Ten leads cross a robot's elbow in a free bow of corrugated conduit, and this bracket holds the gland at the conduit's elbow end. The datum is the elbow's motor face, with the joint axis as origin. Two M6 threads, 13 mm deep, lie in that face at (-80, 8) and (-80, -24) mm. The motor beside them is 130 mm square and centred on the axis.

The gland must sit at (-162, -8), on a surface 122 mm out from the face and parallel to it, with the conduit leading outward and the leads passing back through. It is a split one of polyamide, stands 40 mm high and has an 84 × 60 mm flange, its long side along the first coordinate, a 44 mm spigot and two M6 screws 33 mm either side of centre. Allow 50 N from the whipping conduit in any direction. Dust and splashes reach it. 200 a year.

The gland's seat is parallel to the mounting face but 122 mm out and to one side, so a strip folded twice into a Z does the job: foot, upright and shelf. It is laser-cut from 5 mm S355 and bent with a 10 mm inside radius.

The strip is 60 mm wide, like the gland's flange. The conduit pulls at the gland's end, 162 mm out and 69 mm to the side of the foot's bend, so at worst 50 N × 176 mm over a section modulus of 250 mm³ gives 35 MPa there. The foot's edge stops 3 mm short of the motor.

The shelf's 46 mm hole leaves 7 mm of steel at either side. The split plastic gland lends little strength there, but the steel holds alone: 50 N × 43 mm over 58 mm³ gives 37 MPa at most. The gland's M6 threads are tapped straight into the plate, five turns deep, so no loose nuts are needed behind it. After tapping, the bracket is tumbled and powder coated with the threads masked.

The model, in FreeCAD:

```python
"""Conduit bracket."""

import math
import FreeCAD as App
import Part
from FreeCAD import Vector

CLEAR = {4: 4.5, 5: 5.5, 6: 6.6, 8: 9, 10: 11, 12: 13.5, 20: 24}
MID_SERVO_SQUARE = 130  # 3 kW, 14 N m
GLAND_WAY = 46
GLAND_SPOTS = [(33, 0), (-33, 0)]
ELBOW_GLAND_AT, ELBOW_GLAND_OUT = (-162, -8), 122  # the gland's place, and its seat's height over the motor face
CONDUIT_FOOT_SPOTS = [(-80, ELBOW_GLAND_AT[1] + way * 16) for way in (1, -1)]
BRACKET_T, BRACKET_BEND = 5, 2


def conduit_bracket():
    """A foot on the elbow's motor face, an upright, and a shelf for the gland"""
    (x, y), edge, half, bend = ELBOW_GLAND_AT, -93, 30, (1 + BRACKET_BEND) * BRACKET_T
    inside = BRACKET_BEND * BRACKET_T
    foot_end = -MID_SERVO_SQUARE / 2 - 3
    shelf_start = edge - 2 * bend + BRACKET_T
    out = shelf_start - x
    shelf_end = shelf_start - 2 * out
    top = ELBOW_GLAND_OUT

    def point(px, pz):
        return Vector(px, y - half, pz)

    def line(start, end):
        return Part.LineSegment(point(*start), point(*end)).toShape()

    def arc(centre, radius, start, end):
        turns = [math.radians(a) for a in (start, (start + end) / 2, end)]
        return Part.Arc(*[point(centre[0] + radius * math.cos(a), centre[1] + radius * math.sin(a)) for a in turns]).toShape()

    low, high = (edge, bend), (shelf_start, top - bend)  # bend centres
    outer, inner = edge - bend, edge - inside  # faces of the upright
    profile = Part.Wire([
        line((foot_end, 0), (edge, 0)),
        arc(low, bend, 270, 180),
        line((outer, bend), (outer, top - bend)),
        arc(high, inside, 0, 90),
        line((shelf_start, top - BRACKET_T), (shelf_end, top - BRACKET_T)),
        line((shelf_end, top - BRACKET_T), (shelf_end, top)),
        line((shelf_end, top), (shelf_start, top)),
        arc(high, bend, 90, 0),
        line((inner, top - bend), (inner, bend)),
        arc(low, inside, 180, 270),
        line((edge, BRACKET_T), (foot_end, BRACKET_T)),
        line((foot_end, BRACKET_T), (foot_end, 0)),
    ])
    bracket = Part.Face(profile).extrude(Vector(0, 2 * half, 0))

    # round corners at the shelf's free end
    corners = [e for e in bracket.Edges
               if abs(e.CenterOfMass.x - shelf_end) < 1e-4 and abs(e.Length - BRACKET_T) < 1e-4]
    bracket = bracket.makeFillet(8, corners)

    holes = [Part.makeCylinder(CLEAR[6] / 2, BRACKET_T + 2, Vector(hx, hy, -1)) for hx, hy in CONDUIT_FOOT_SPOTS]
    shelf_hole = Vector(x, y, top - BRACKET_T - 1)
    holes.append(Part.makeCylinder(GLAND_WAY / 2, BRACKET_T + 2, shelf_hole))
    # gland screws
    holes += [Part.makeCylinder(6 / 2, BRACKET_T + 2, shelf_hole + Vector(dx, dy, 0)) for dx, dy in GLAND_SPOTS]
    return bracket.cut(holes)


result = conduit_bracket()
Part.show(result)
```
